- Drives a balancing machine's upright spindle from 250 to 2500 r/min. The motor runs from 280 to 2800, with a pulley of 100.
- Levels run down from the spindle's shoulder, against which it seats.
- Spindle: stub 42 across and 50 long, key 12 x 8 x 40, M12 thread in its end for a screw and a washer 56 across.
- Belt: eight ribs, section PJ, pitch 2.34, its middle at level 36.
- A reference disc, 150 across and 2 thick with a bore of 60.3, lies with its underside at level 6; three M4 on 76 hold it, one of them opposite the key. They let it on in more ways than one; the right one has its notch at the dial's zero, a quarter turn clockwise from the key as seen from above.
- The empty spindle is balanced here by small weights that can be changed from below.
- Peak torque 17 N·m.
- The column beside it is 92 from the axis.
- Yearly need: 60.

The speeds fix the size: 100 x 2800 / 2500 = 112. At that radius the peak torque pulls with 17 / 0.056 = 304 N, which eight ribs share.

I turn it from C45 in place of casting it. At 60 a year that needs no pattern, and solid bar has no pores to upset the balance. The keyway is broached, and the part is blackened and balanced.

The rim is 32 high and leaves over 6 beside the ribs on each side. A hub of 90 rises from it to carry the reference disc, which a 60 spigot centres. The whole is 52 high, 2 more than the stub, so the end washer presses on the pulley and not on the shaft. A chamfer at the top of the bore clears the undercut at the shoulder.

Eight M8 threads on a circle of 84 open downward, outside the washer. Set screws in them trim the assembled spindle without drilling.

The part in FreeCAD (millimetres):

```python
"""Spindle pulley. z runs up from its underside, which is at level 52 of the brief; names that end in _Z are heights over the floor."""

import math
import FreeCAD as App
import Part
from FreeCAD import Vector

Z = Vector(0, 0, 1)
PITCH = {3: 0.5, 4: 0.7, 5: 0.8, 6: 1, 8: 1.25, 10: 1.5, 12: 1.75, 16: 2}  # ISO 261 coarse
POINT = 0.3  # height of a 118 degree drill point, in diameters


def bolt_circle(d, count, start=0):
    angles = [math.radians(start + 360 * k / count) for k in range(count)]
    return [(d / 2 * math.cos(a), d / 2 * math.sin(a)) for a in angles]


BASE_Z = 50  # height of the levelling feet
BASE_H = 150
DECK_Z = BASE_Z + BASE_H
TOP_Z = DECK_Z + 660
DIAL_Z = TOP_Z + 5
FLANGE_T = 15
HOUSING_H = 290
HOUSING_TOP = DIAL_Z - FLANGE_T - 7
HOUSING_Z = HOUSING_TOP - HOUSING_H
BEARING_T = 23
LOWER_CUP_Z = HOUSING_Z + 39
SPACER_H = 22
SPACER_Z = LOWER_CUP_Z - BEARING_T - SPACER_H
SHOULDER_Z = SPACER_Z - 20  # both pulleys and the motor's flange seat here
SPINDLE_STUB, MOTOR_STUB = 42, 24
KEYS = {SPINDLE_STUB: (12, 8, 5), MOTOR_STUB: (8, 7, 4)}  # ISO 773: width, height, depth in the shaft
KEY_IN_HUB = 3.3
SPINDLE_PULLEY = 112
PULLEY_H = 52
RIM_H = 32
PULLEY_Z, BORE_EDGE = SHOULDER_Z - PULLEY_H, 1  # the chamfer clears the undercut at the shoulder
RIBS, RIB_PITCH, GROOVE_DEPTH, GROOVE_ANGLE = 8, 2.34, 2.05, 40  # ISO 9982, section PJ
TRIM_HOLES, TRIM_TAP = bolt_circle(84, 8, 22.5), 14  # under the spindle's pulley, for the set screws that balance the empty spindle
DISC_BORE = 60
DISC_Z = SHOULDER_Z - 6
DISC_SCREWS, DISC_TAP = bolt_circle(76, 3, 60), 10


def lift(points, z):
    return [Vector(x, y, z) for x, y in points]


def turned(profile):
    """Revolves an outline of (radius, z) about z."""
    points = [Vector(r, 0, z) for r, z in profile]
    section = Part.Face(Part.makePolygon(points + points[:1]))
    return section.revolve(Vector(0, 0, 0), Z, 360)


def tap(points, way, d, depth):
    """Blind tapped holes; the core drill goes three pitches further."""
    pitch = PITCH[d]
    core, end = (d - pitch) / 2, depth + 3 * pitch
    hole = turned([(0, 0), (d / 2, 0), (d / 2, depth), (core, depth), (core, end), (0, end + 2 * POINT * core)])
    turn = App.Rotation(Z, way)
    return [hole.transformed(App.Placement(p, turn).toMatrix()) for p in points]


def vees(radius, middle, depth):
    """The zigzag of a ribbed belt drive, upward."""
    mouth = RIB_PITCH / 2 - 0.17
    root = mouth - depth * math.tan(math.radians(GROOVE_ANGLE / 2))
    levels = [middle + (k - (RIBS - 1) / 2) * RIB_PITCH for k in range(RIBS)]
    return [p for z in levels for p in ((radius, z - mouth), (radius - depth, z - root), (radius - depth, z + root), (radius, z + mouth))]


def pulley(d, bore, hub):
    """A ribbed rim, a keyed bore (H7 on a k6 shaft), and the hub's outline from the rim upward."""
    r = d / 2
    body = turned([(bore / 2, 0), (r - 1, 0), (r, 1), *vees(r, RIM_H / 2, GROOVE_DEPTH), (r, RIM_H - 1), (r - 1, RIM_H), *hub, (bore / 2 + BORE_EDGE, PULLEY_H), (bore / 2, PULLEY_H - BORE_EDGE)])
    key_width = KEYS[bore][0]
    keyway = Part.makeBox(bore / 2 + KEY_IN_HUB, key_width, PULLEY_H, Vector(0, -key_width / 2, 0))
    return body.cut(keyway)


seat = DISC_Z - PULLEY_Z
wheel = pulley(SPINDLE_PULLEY, SPINDLE_STUB, [(45, RIM_H), (45, seat), (DISC_BORE / 2, seat), (DISC_BORE / 2, PULLEY_H)])
holes = tap(lift(DISC_SCREWS, seat), -Z, 4, DISC_TAP)
holes += tap(lift(TRIM_HOLES, 0), Z, 8, TRIM_TAP)
for hole in holes:
    wheel = wheel.cut(hole)

result = wheel
Part.show(result)
```
